The main housing of a drive that rides on its own servo motor holds a 72 x 172 power board above the motor, a 70 x 100 control board upright behind it and a power module that needs cooling, sealed to IP65 without a fan, 6,000 a year. With Y from the flange face and Z from its lower edge, the motor offers a top lobe 59 wide and 96 high, a pad at Z = 98.5 with M5 threads at X ±15.5, Y 41.5, a 14 mm connector at Y = 64.3, and at the rear a gasketed face with the encoder's socket at X 0, Z 48 and M5 screws at X ±26, Z 74 and X ±35, Z 13, which leans from Y = 269 at the upper pair to 270 at the lower. A cover closes the top on a plane rising 8.5 degrees from Y 48, Z 115.5, a plate closes the rear at Y = 291, the motor's length varies by some tenths, and width is limited to 110.

Tray and leg are one L-shaped die casting in A380. That saves a sealed joint at the corner and gives the module one large body to heat. With their draft the side walls are 3.5 to 3.9 in the leg and 3.8 to 4.1 round the tray, and the tray's floor is 3.

- The floor sits at Z = 98.5, on the pad and 2.5 above the motor's lobe. Skirts run down to Z = 79 on both sides, about 1 clear of it.
- The nose screws pass through slots with 1.2 of travel, which take up the motor's length tolerance once the leg is tight.
- The module gets a milled pad of about 41 x 16 at Z = 107, rising from the floor. Six posts at Z = 113.4 carry the power board, and four in the leg the control board.
- The leg's front face leans by about 0.9 degrees, which serves as draft.
- The leg's sides run plain past the ends of the skirts. A notch 1.5 deep there, with the leg at full width below it, would lock the casting in the lower die half, and nothing on the motor calls for one milled afterwards.
- The joints to cover and plate are milled flat. The leg's front face seals on a gasket too but stays as cast: the gasket's edge lies 2.5 from the skirts, and a cutter from below would have to be under 5 thick and 95 long to reach it. Die casting usually holds a face of this size flat to only about 0.3, and that gasket is squeezed by just 0.2, so up to 0.1 would stay open. A film of flange sealant, 0.2 thick, is spread on the face before the housing goes on and fills that gap. Where the face lies that low nothing presses the gasket, so its other side, toward the motor, gets a thin film too. Both are renewed whenever the housing comes off.

CAD program (CadQuery, mm):

```python
"""Electronics housing."""

import math
import cadquery as cq

SHAFT_HEIGHT = 48
DRAFT, CORE_DRAFT = 0.6, 1.2  # degrees, on the outside and on cores
STOCK = 0.5  # left on cast faces that are machined
CAST_R = 0.8  # at the floors of cored rooms
CLEAR = {3: 3.4, 4: 4.5, 5: 5.5}  # clearance holes
TAP_DRILL = {3: 2.5, 4: 3.3, 5: 4.2, 6: 5.0, 12: 10.5, 16: 14.5}
HALF = SHAFT_HEIGHT
PAD_TOP = 50.5
LEAD_Z = 64.3  # the motor's connector stands here, under the nose
PORTS = [(26, 26), (-26, 26), (35, -35), (-35, -35)]  # the four long housing screws
LIMITER_STEP = 1
LEG_DRAFT = math.degrees(math.atan(LIMITER_STEP / (PORTS[0][1] - PORTS[2][1])))
CABLE_WAY_D = 26
WALL, COVER_WALL = 3.5, 3
NOSE_Y, NOSE_HALF, NOSE_BLEND, NOSE_WALL_Y = 36.5, 31.5, 3, 48
BOX_FRONT, BOX_EDGE_R = 74.5, 3
FLOOR_Z, SKIRT_Z, TUNNEL_HALF, SKIRT_R = SHAFT_HEIGHT + PAD_TOP, 79, 30.5, 4.5
LEG_Y = 269
COVER_END = 283
HOUSING_END = 291
LEG_FOOT = [(38, 0), (43, 2.5), (47.6, 17)]  # the trimmed lower corner
SEAM_Z, SEAM_ANGLE = 115.5, 8.5  # the joint is level along the nose, then rises
SHOULDER_TOP, RIDGE_HALF, RIDGE_TOP = 155.1, 24, 158.5
LEDGE_TOP, LEDGE_R = 120.6, 5
NOSE_SLOT, NOSE_SPLIT = 1.2, 115  # the nose screws' slots take up the tolerances of the motor's length; their core pins meet here
NOSE_SCREWS = [(side * 15.5, NOSE_Y + LEDGE_R) for side in (-1, 1)]
COVER_SCREWS = [(41.5, 80.5), (41.5, 266)]  # place of a pair
PLATE_SCREWS = [(side * 40.5, z) for z in (25, 103, 145) for side in (-1, 1)]
BOSS_R = 4
SMALL_BOSS_R = 3.5
BRIDGE_Y, WINDOW_TOP, POCKET_Y = 276, 147, 273.5
BUSH_NECK = 18.6
POWER_Y = 172
POWER_Z = 113.4
POWER_HOLES = [(side * 29, y) for y in (-80, -15, 80) for side in (-1, 1)]
MODULE_Y = 198
MODULE_W = 36
MODULE_L = 23
MODULE_Z = 107
MODULE_HOLES = 32
CONTROL_Y = 281
CONTROL_Z = 72
CONTROL_HOLES = [(side * 30, y) for y in (-42, 18) for side in (-1, 1)]
EARTH_AT = (24, 265)
NOSE_EARTH_AT = (-19, 65)
EARTH_Z = 110.8
EARTH_BOSS_R = 4.3
REAR = cq.Plane(origin=(0, 0, 0), xDir=(-1, 0, 0), normal=(0, 1, 0))  # views from behind: (-x, z)


def slope(angle):
    return math.tan(math.radians(angle))


def seam_z(y):
    return SEAM_Z + (y - NOSE_WALL_Y) * slope(SEAM_ANGLE)


COVER_SEATS = [(side * x, y) for x, y in COVER_SCREWS for side in (-1, 1)]
MODULE_SCREWS = [(side * MODULE_HOLES / 2, MODULE_Y) for side in (-1, 1)]
POWER_SCREWS = [(x, POWER_Y + y) for x, y in POWER_HOLES]
CONTROL_SCREWS = [(x, CONTROL_Z + y) for x, y in CONTROL_HOLES]
DOWN = (0, 0, -1)
FORWARD = (0, -1, 0)
HOUSING_HOLES = [
    *[((x, y, seam_z(y)), DOWN, 4, 13, 10.5) for x, y in COVER_SEATS],
    *[((x, y, POWER_Z), DOWN, 3, 7.5, 5.5) for x, y in POWER_SCREWS],
    *[((x, y, MODULE_Z), DOWN, 3, 6.6, 5.7) for x, y in MODULE_SCREWS],
    *[((x, y, EARTH_Z), DOWN, 4, 8.8, 7.6) for x, y in (EARTH_AT, NOSE_EARTH_AT)],
    *[((x, HOUSING_END, z), FORWARD, 4, 11, 9) for x, z in PLATE_SCREWS],
    *[((x, CONTROL_Y, z), FORWARD, 3, 7.5, 5.5) for x, z in CONTROL_SCREWS],
    *[((x, POCKET_Y, SHAFT_HEIGHT + z), FORWARD, CLEAR[5], 6, 0) for x, z in PORTS],
]


def mirrored(right):
    """A closed outline from the corners of its right half."""
    corners = [*right, *[(-x, y) for x, y in right[::-1]]]
    return cq.Wire.makePolygon([cq.Vector(x, y, 0) for x, y in corners], close=True)


def rounded(width, height, radius):
    """A rectangle with round corners."""
    return cq.Sketch().rect(width, height).vertices().fillet(radius).reset()


def drafted(sketch, start, end, angle=DRAFT, plane="XY", places=((0, 0),)):
    """The sketch at start, drawn to end along the plane's normal and narrowing by the draft angle."""
    return (
        cq.Workplane(plane)
        .workplane(offset=start)
        .pushPoints(list(places))
        .placeSketch(sketch)
        .extrude(end - start, taper=angle)
    )


def posts(places, radius, start, end, angle=CORE_DRAFT, plane="XY"):
    """Round bosses or core pins: of that radius at their tip, end, and thicker by the draft at their root, start."""
    height = abs(end - start)
    way = cq.Vector(0, 0, 1 if end > start else -1)
    cone = cq.Solid.makeCone(radius + height * slope(angle), radius, height, cq.Vector(0, 0, 0), way)
    return (
        cq.Workplane(plane)
        .workplane(offset=start)
        .pushPoints(places)
        .eachpoint(lambda loc: cone.moved(loc), True)
    )


def drilled(holes):
    """What drill and tap take out; a thread is plain at its major diameter."""
    cuts = []
    for mouth, way, d, depth, tapped in holes:
        r = (TAP_DRILL[d] if tapped else d) / 2
        thread = [(d / 2, -1), (d / 2, tapped), (r, tapped)] if tapped else [(r, -1)]
        profile = [(0, -1), *thread, (r, depth), (0, depth + r * slope(31))]
        tool = cq.Workplane("XZ").polyline(profile).close().revolve(360, (0, 0, 0), (0, 1, 0))
        cuts.append(tool.val().moved(cq.Plane(origin=mouth, normal=way).location))
    return cq.Workplane("XY").newObject(cuts)


def block(x0, x1, y0, y1, z0, z1):
    return cq.Workplane("XY", origin=(x0, y0, z0)).box(x1 - x0, y1 - y0, z1 - z0, centered=False)


TOP = 160  # the housing's draft starts here
HOUSING_GROW = (TOP - SKIRT_Z) * slope(DRAFT)
LEG_RIGHT = [
    *LEG_FOOT[:2],
    *[(HALF + (z - SKIRT_Z) * slope(DRAFT), z) for z in (LEG_FOOT[2][1], SHOULDER_TOP)],
]


def plan(grow=0.0, end=HOUSING_END + 9, nose_y=NOSE_Y, nose=True):
    """The outline from above, grown by grow at the front and sides; the rear stays at end."""
    front = BOX_FRONT - grow
    edge_r = max(BOX_EDGE_R + grow, 2)
    right = [(HALF + grow, front), (HALF + grow, end)]
    if not nose:
        return cq.Sketch().face(mirrored(right)).vertices("<Y").fillet(edge_r).reset()
    right = [(NOSE_HALF + grow, nose_y - grow), (NOSE_HALF + grow, front), *right]
    return (
        cq.Sketch()
        .face(mirrored(right))
        .vertices("not(<X or >X or <Y)")
        .fillet(NOSE_BLEND)
        .reset()
        .vertices("(<X or >X) and (not >Y)")
        .fillet(edge_r)
        .reset()
        .vertices("<Y")
        .fillet(edge_r)
        .reset()
    )


def side_view(corners, half=60):
    """A prism across the product from its (y, z) corners."""
    return cq.Workplane("YZ", origin=(-half, 0, 0)).polyline(corners).close().extrude(2 * half)


def under_seam(stock):
    """All that lies under the joint of housing and cover."""
    return side_view([
        (0, -10),
        (0, SEAM_Z),
        (NOSE_WALL_Y, SEAM_Z),
        (NOSE_WALL_Y, SEAM_Z + stock),
        (COVER_END, seam_z(COVER_END) + stock),
        (COVER_END + 0.2, TOP + 20),
        (320, TOP + 20),
        (320, -10),
    ])


def rear_outline():
    """The room of the leg seen from behind, cut level at the top and round the bosses of the plate screws."""
    outline = (
        cq.Sketch()
        .face(mirrored(LEG_RIGHT).offset2D(-WALL, "intersection")[0])
        .push([(0, WINDOW_TOP + 15)])
        .rect(120, 30, mode="s")
        .reset()
    )
    for x, z in PLATE_SCREWS:
        corner = 10 if z > WINDOW_TOP - BOSS_R else 0
        boss = rounded(2 * BOSS_R + 10, 2 * BOSS_R + corner, BOSS_R - 0.2)
        outline = outline.push([(x + math.copysign(5, x), z + corner / 2)]).face(boss, mode="s").reset()
    return outline


def tray_opening():
    """The mouth of the tray, round the bosses of the cover screws."""
    mouth = plan(HOUSING_GROW - WALL - 0.3, BRIDGE_Y + 1, NOSE_WALL_Y + 0.5)
    for x, y in COVER_SEATS:
        boss = rounded(2 * BOSS_R + 10, 2 * BOSS_R + (10 if y < POWER_Y else 20), BOSS_R - 0.1)
        place = (x + math.copysign(5, x), y + (-5 if y < POWER_Y else 10))
        mouth = mouth.push([place]).face(boss, mode="s").reset()
    return mouth


def housing_skin():
    """The housing as a solid block, with stock on both joints."""
    lean = lambda z: LEG_Y + (SKIRT_Z - z) * slope(LEG_DRAFT)  # this face stays as cast: flange sealant on both sides of the gasket evens it out

    # the motor's top lobe lies in it
    tunnel_right = [
        (HALF - 5, SKIRT_Z - 1),
        (HALF - 5, SKIRT_Z),
        (TUNNEL_HALF + 0.4, SKIRT_Z),
        (TUNNEL_HALF, FLOOR_Z),
    ]
    tunnel_outline = (
        cq.Sketch().face(mirrored(tunnel_right)).vertices("not(<X or >X or >Y)").fillet(SKIRT_R).reset()
    )
    tunnel = (
        cq.Workplane(REAR)
        .placeSketch(tunnel_outline)
        .extrude(LEG_Y + 1)
        .intersect(side_view([(0, 0), (0, TOP), (lean(TOP), TOP), (lean(0), 0)]))
    )

    # the trimmed lower corners, the shoulders and the ridge
    foot = mirrored([(70, -10), (70, LEG_FOOT[2][1]), *LEG_RIGHT[2::-1]])
    ridge_foot = RIDGE_HALF + 0.3
    shoulders = mirrored([
        (ridge_foot - (RIDGE_TOP - SHOULDER_TOP) / slope(85), RIDGE_TOP),
        (ridge_foot, SHOULDER_TOP),
        (70, SHOULDER_TOP),
        (70, 200),
    ])
    trim = (
        cq.Workplane(REAR)
        .workplane(offset=BOX_FRONT)
        .placeSketch(cq.Sketch().face(foot), cq.Sketch().face(shoulders))
        .extrude(300)
    )

    # the seat of the nose screws
    ledge = (
        cq.Workplane("XY", origin=(0, NOSE_SCREWS[0][1], SEAM_Z))
        .slot2D(2 * NOSE_SCREWS[1][0] + 2 * LEDGE_R, 2 * LEDGE_R)
        .extrude(LEDGE_TOP - SEAM_Z, taper=2)
    )

    return (
        drafted(plan(HOUSING_GROW, nose=False), TOP, -1)
        .union(drafted(plan(HOUSING_GROW), TOP, FLOOR_Z))
        .intersect(under_seam(STOCK))
        .cut(side_view([(0, -5), (0, SKIRT_Z), (LEG_Y, SKIRT_Z), (lean(-5), -5)]))
        .cut(tunnel)
        .cut(trim)
        .cut(block(-60, 60, HOUSING_END + STOCK, 330, -10, 200))
        .union(ledge)
    )


def nose_slots(mouth):
    """The core pins of the nose screws' slots, from that height to where they meet."""
    width = CLEAR[5] + 2 * abs(mouth - NOSE_SPLIT) * slope(CORE_DRAFT)
    return (
        cq.Workplane("XY", origin=(0, 0, mouth))
        .pushPoints(NOSE_SCREWS)
        .slot2D(NOSE_SLOT + width, width, 90)
        .extrude(NOSE_SPLIT - mouth, taper=CORE_DRAFT)
    )


def tray_core():
    """The room of the tray, which the top core forms."""
    floor = FLOOR_Z + COVER_WALL
    inner = TUNNEL_HALF + COVER_WALL
    hump = (
        cq.Workplane("XY", origin=(0, POWER_Y, SKIRT_Z))
        .rect(2 * inner + 1, 300)
        .extrude(floor - SKIRT_Z, taper=CORE_DRAFT)
    )
    # covers the power module's ceramic face, 30 x 13, and stays 3 clear of its legs
    pad = drafted(rounded(MODULE_W + 6, MODULE_L - 6, 3), floor, MODULE_Z + STOCK, 3, places=[(0, MODULE_Y)])
    return (
        drafted(tray_opening(), TOP, SKIRT_Z + COVER_WALL, 0.8)
        .faces("<Z")
        .edges()
        .fillet(CAST_R)
        .cut(hump)
        .cut(posts(POWER_SCREWS, SMALL_BOSS_R, floor, POWER_Z, 2))
        .cut(posts([EARTH_AT, NOSE_EARTH_AT], EARTH_BOSS_R, floor, EARTH_Z, 2))
        .cut(pad)
        .union(nose_slots(LEDGE_TOP))
    )


def leg_core():
    """The room of the leg, which the rear slide forms."""
    room = drafted(rear_outline(), HOUSING_END + STOCK, POCKET_Y, CORE_DRAFT, REAR)
    for depth, low, high in [(264.8, 83, 98.6), (264.8, 107.4, 130), (271.5, 126, 140.5)]:  # fingers core out the rear cover screws' bosses
        places = [(-39, (low + high) / 2), (39, (low + high) / 2)]
        room = room.union(drafted(rounded(10, high - low, 2), POCKET_Y, depth, CORE_DRAFT, REAR, places))
    return (
        room
        .cut(posts(CONTROL_SCREWS, SMALL_BOSS_R, POCKET_Y, CONTROL_Y, 2, REAR))
        .union(posts([(0, SHAFT_HEIGHT)], CABLE_WAY_D / 2, POCKET_Y, LEG_Y - 1, 2, REAR))
    )


def housing_block():
    """The skin, less what the lower half of the die cores out."""
    pocket_y, pocket_top = NOSE_Y + 7.5, SEAM_Z - COVER_WALL
    return (
        housing_skin()
        .cut(posts([(0, LEAD_Z)], BUSH_NECK / 2, FLOOR_Z, FLOOR_Z + COVER_WALL))
        .cut(nose_slots(FLOOR_Z))
        .cut(posts(COVER_SEATS[:2], 2.4, SKIRT_Z, SKIRT_Z + 25))
        .cut(drafted(rounded(20, 9, 2), FLOOR_Z, pocket_top, 2, places=[(0, pocket_y)]))
        .cut(drafted(rounded(7, 9, 2), FLOOR_Z, pocket_top, 2, places=[(-24.8, pocket_y), (24.8, pocket_y)]))
    )


def housing_casting():
    return housing_block().cut(tray_core()).cut(leg_core())


seam_stock = side_view([
    (NOSE_WALL_Y, SEAM_Z),
    (COVER_END, seam_z(COVER_END)),
    (COVER_END, seam_z(COVER_END) + 1),
    (NOSE_WALL_Y, SEAM_Z + 1),
])
housing = (
    housing_casting()
    .cut(seam_stock)
    .cut(block(-25, 25, MODULE_Y - 15, MODULE_Y + 15, MODULE_Z, MODULE_Z + 1))
    .cut(block(-60, 60, HOUSING_END, HOUSING_END + 2, -10, 200))
    .cut(drilled(HOUSING_HOLES))
)

result = housing
```
